Background: the harness of a drone's rear arm leaves a rubber boot and enters the tail tub through a hole in its flank. It needs a cowl over that hole.

Requirements, from the hole's centre, with x along the flank away from the arm's hinge:
- The flank is flat, 2.2 mm thick, and can be reached from inside. The hole is 25 mm across.
- The boot ends at x = -19, 3 mm above the centreline and 22 mm off the flank. It is 26 mm across at its end and points at the flank at about 50 degrees, toward +x and down: along the flank, its line runs about 40 degrees below x.
- Up to eight leads in a bundle 19 mm across must turn from boot to hole without rubbing on an edge. A ninth, 2 mm thick, runs from the hole past the outside of the boot to a sensor on the hinge.
- Shed downwash and hose water coming from behind and above. The tub drains, so a tight seal isn't needed.
- No screw heads outside.
- 80,000 a year.

The leads arrive at a slant, so the cowl is a wedge: low toward the boot, 22 mm high behind the hole, then closed at the back. It is 81 mm long and 48 wide at its foot.

The sloping front is open over a width of 39 mm, from its low edge to just past the hole's centre. Nothing of the cowl stands between boot and hole, and the roof and back behind them turn water away. The bundle can't run straight, though: at 48 degrees to the flank it would need a hole about 27 mm long, and would rub on the edge. It must be bent to about 70 degrees where it enters. There it needs 21 mm and clears the edge by 2 mm. The sensor's lead leaves by the same mouth, behind the boot. The boot's end stays about 6 mm clear of the mouth, so it can be fitted separately. That gap is not sealed.

Two bosses inside, 21 mm behind the hole's centre and 14 mm to either side, take tapping screws driven from within the tub. Nothing shows outside. Their holes are cored 19 mm deep, which leaves the posts walls of about 2 mm, and 2.4 mm of roof above the holes. Holes 9 mm deep would hold the screws, but would leave 10 mm of solid post, 6 mm thick, under a 2 mm roof. That would leave sink marks in the roof and slow the moulding. The pins that core the holes are slender, 19 mm long and 2.4 mm thick at the foot, so they are separate inserts that can be replaced.

PC-ABS with a 2 mm wall and 8 mm rounded edges moulds in a plain two-part tool, because mouth, bosses and cavity all open square to the flank.

CAD program (OpenSCAD, mm):

```openscad
// Tail duct. The centre of the flank's hole lies at x = 43, y = 0, and the flank's outside at z = 0.

$fn = 48;
eps = 0.01;
step = 6;  // degrees per facet of the rounded edges

DUCT_SHAPE = [[88, 0], [77, 21], [48, 22], [6, 0]];  // (x, z)
DUCT_SCREWS = [for (side = [1, -1]) [64, side * 14]];

floor_z = -20;  // the body runs on below z = 0, where it is trimmed
half_width = 24;
lean = 0.06;  // the sides lean in by this much per mm of height
edge = 8;
wall = 2;
draft = 0.6;

// Lines [outward normal, distance from the origin] in x and z, moved in by the edge's radius
function line(a, b) =
    let (n = [b[1] - a[1], a[0] - b[0]] / norm(b - a))
    [n, n * a - edge];

function meet(p, q) =
    [p[1] * q[0][1] - q[1] * p[0][1], p[0][0] * q[1] - q[0][0] * p[1]] / cross(p[0], q[0]);

// Unit vectors from p toward q, without q itself
function arc(p, q) =
    let (angle = acos(p * q), n = ceil(angle / step))
    [for (i = [0 : n - 1]) (p * sin(angle * (1 - i / n)) + q * sin(angle * i / n)) / sin(angle)];

base = [[0, -1], -floor_z - edge];
tail = line(DUCT_SHAPE[0], DUCT_SHAPE[1]);
roof = line(DUCT_SHAPE[1], DUCT_SHAPE[2]);
ramp = line(DUCT_SHAPE[2], DUCT_SHAPE[3]);

// Each corner's centre in x and z, and the normals that its rounding runs through
corners = [
    [meet(base, tail), [tail[0]]],
    [meet(tail, roof), [each arc(tail[0], roof[0]), roof[0]]],
    [meet(roof, ramp), [each arc(roof[0], ramp[0]), ramp[0]]],
    [meet(ramp, base), [ramp[0]]]
];
flank = [0, 1, lean] / norm([1, lean]);

// The convex body with its edges rounded; with inset, the room inside a wall of that thickness.
module block(inset = 0) {
    points = [
        for (side = [1, -1], corner = corners)
            let (
                c = corner[0],
                y = half_width - lean * c[1] - edge * norm([1, lean]),
                normals = [for (n = corner[1]) each arc([n[0], 0, n[1]], flank)]
            )
            for (n = [each normals, flank])
                let (p = [c[0], y, c[1]] + (edge - inset) * n)
                [p[0], side * p[1], p[2]]
    ];
    hull()
        polyhedron(points, [for (i = [0 : len(points) - 3]) [i, i + 1, i + 2]]);
}

// Round bosses, or cored holes, of diameter d at their start, narrowing by their draft.
module pegs(d, start, stop, spots, taper = 0) {
    for (s = spots)
        translate([s[0], s[1], start])
            cylinder(h = stop - start, r1 = d / 2, r2 = d / 2 - (stop - start) * tan(taper));
}

// An upright block with rounded corners, narrowing by its draft.
module oblong(x0, x1, y0, y1, radius, start, stop, taper = 0) {
    hull()
        pegs(2 * radius, start, stop,
             [for (x = [x0 + radius, x1 - radius], y = [y0 + radius, y1 - radius]) [x, y]],
             taper);
}

difference() {
    block();
    difference() {
        block(wall);
        pegs(6, -eps, 50, DUCT_SCREWS, -draft);
    }
    // Takes off all that lies below z = 0
    translate([-100, -50, -50]) cube([250, 100, 50]);
    oblong(-10, DUCT_SHAPE[2][0] - 4, -19.5, 19.5, 4, -1, 50, -draft);
    pegs(2.4, -eps, 19, DUCT_SCREWS, draft);  // cored almost to the roof, so that no solid post sinks it
}
```
